A fold-down door on a laboratory instrument must stop when level and bear a hand. One stay at each side does this; it is fixed in the door and swings through a slot in the panel behind. Positions are measured from the hinge axis with the door shut, in mm.

- Door: two 2 mm pins, 11 and 36 above the axis and 1.3 behind it. The gap for the stay is 3.3 wide, and the door's face begins 1.7 ahead of the axis.
- Panel: from 11.5 to 14 behind the axis. Its slot is 4 wide and runs from 7 to 21 above the axis. Behind the panel stands a steel sheet, its face 28.5 behind the axis.
- The door turns 90°, top forward. To unlatch it, one pushes it 1° inward from shut. At 90° the stay must catch on the panel's back.
- A rubber brake behind the panel rubs on the stay's flat sides, 15.5 above the axis, through the whole swing.
- Load: 30 N on the door's end, 157 from the hinge, so 30 x 157 / 2 = 2355 N mm for each stay.
- Ethanol may reach it. 2,000 a year.

Anything that swings through a fixed slot has to follow a circle about the hinge. The stay is therefore an arc, with radii of 16.5 and 23.5 mm, which stays inside the slot and between the brake's rubber at every angle. It is laser cut from 3 mm stainless steel; the flat piece fits either side of the door, and ethanol does not rust it.

A straight foot, 33 mm long, takes the two pins. At the other end a hook 5 mm thick catches the panel's back above the slot, 22.6 mm from the hinge on average, so it bears 2355 / 22.6 = 104 N. Its tip swings at a radius of 28 mm and clears the steel sheet by 0.5 mm.

With the door shut, the hook end lies behind the panel. The arc is trimmed flat there to leave 1 mm of clearance, or 0.7 mm while the door is pushed in, and this makes the weakest section, 3.9 x 3 mm beside the hook. The load acts 5.7 mm off its middle: 104 x 5.7 / 7.5 + 104 / 11.6 = 88 MPa. The steel yields above 200 MPa.

The part in build123d (millimetres):

```python
"""Door stay. About the hinge, x up the shut door and y forward. With the door open, the hook lies on the panel's back."""

from build123d import *

Z = Vector(0, 0, 1)
CUT = Mode.SUBTRACT
WALL = 2.5
RECESS_Z = 17
FILTER_AXIS = (112, 28.5)
STAY_T = 3
STAY_RS = (16.5, 23.5)
HOOK_R = 28
HOOK_T = 5
STAY_PINS = [(u, -1.3) for u in (11, 36)]


def at(points, way=Z):
    """Places on the points, with their z along way."""
    return [Plane(p, z_dir=way).location for p in points]


def level(points, z):
    return [(p[0], p[1], z) for p in points]


def rounded(points, r=0):
    """A polygon; r is one corner radius, or one for each corner."""
    with BuildSketch() as sketch:
        Polygon(*points, align=None)
        for point, radius in zip(points, r if isinstance(r, tuple) else [r] * len(points)):
            if radius:
                fillet(sketch.vertices().sort_by_distance((*point, 0))[0], radius)
    face = sketch.sketch.face()
    return face if face.normal_at().Z > 0 else -face


def oblong(xs, ys, r=0, inset=0):
    (x0, x1), (y0, y1) = (xs[0] + inset, xs[1] - inset), (ys[0] + inset, ys[1] - inset)
    radii = tuple(max(v - inset, 1) if v else 0 for v in (r if isinstance(r, tuple) else [r] * 4))
    return rounded([(x0, y0), (x1, y0), (x1, y1), (x0, y1)], radii)


def disc(d, x=0, y=0):
    return Face(Wire.make_circle(d / 2)).moved(Pos(x, y))


def prism(face, z0, z1, draft=0, mode=Mode.ADD, on=Plane.XY):
    """Extrudes the face from z0 to z1; with draft it narrows on the way."""
    face = face.moved(on.offset(z0).location)
    extrude(face if z1 > z0 else -face, abs(z1 - z0), taper=draft, mode=mode)


def block(xs, ys, zs, r=0, draft=0, mode=Mode.ADD):
    prism(oblong(xs, ys, r), *zs, draft, mode)


def pegs(d, length, points, way=Z, mode=Mode.ADD):
    with Locations(*at(points, way)):
        Cylinder(d / 2, length, align=(Align.CENTER, Align.CENTER, Align.MIN), mode=mode)


def holes(d, depth, points, way=-Z):
    pegs(d, depth, points, way, CUT)


def turned(*steps, bore=0):
    """A round piece along z from its steps (diameter, from, to)."""
    with BuildPart() as part:
        for d, z0, z1 in steps:
            pegs(d, z1 - z0, [(0, 0, z0)])
        if bore:
            holes(bore, 1000, [(0, 0, 500)])
    return part.part


hook = RECESS_Z - WALL - FILTER_AXIS[1]
end, top = hook - HOOK_T, hook - 1
with BuildPart() as barb:
    prism(disc(2 * HOOK_R), 0, STAY_T)
    block((end, hook), (-HOOK_R, top), (0, STAY_T), mode=Mode.INTERSECT)
with BuildPart() as part:
    add(turned((2 * STAY_RS[1], 0, STAY_T), bore=2 * STAY_RS[0]))
    prism(rounded([(HOOK_R, -3), (0, -3), (0, top), (end, top), (end, -HOOK_R), (HOOK_R, -HOOK_R)]), 0, STAY_T, mode=Mode.INTERSECT)
    add(barb.part)
    block((STAY_PINS[0][0] - 4, STAY_PINS[1][0] + 4), (-5.5, 1.1), (0, STAY_T), 1)
    holes(2.05, STAY_T, level(STAY_PINS, STAY_T))

result = part.part
```
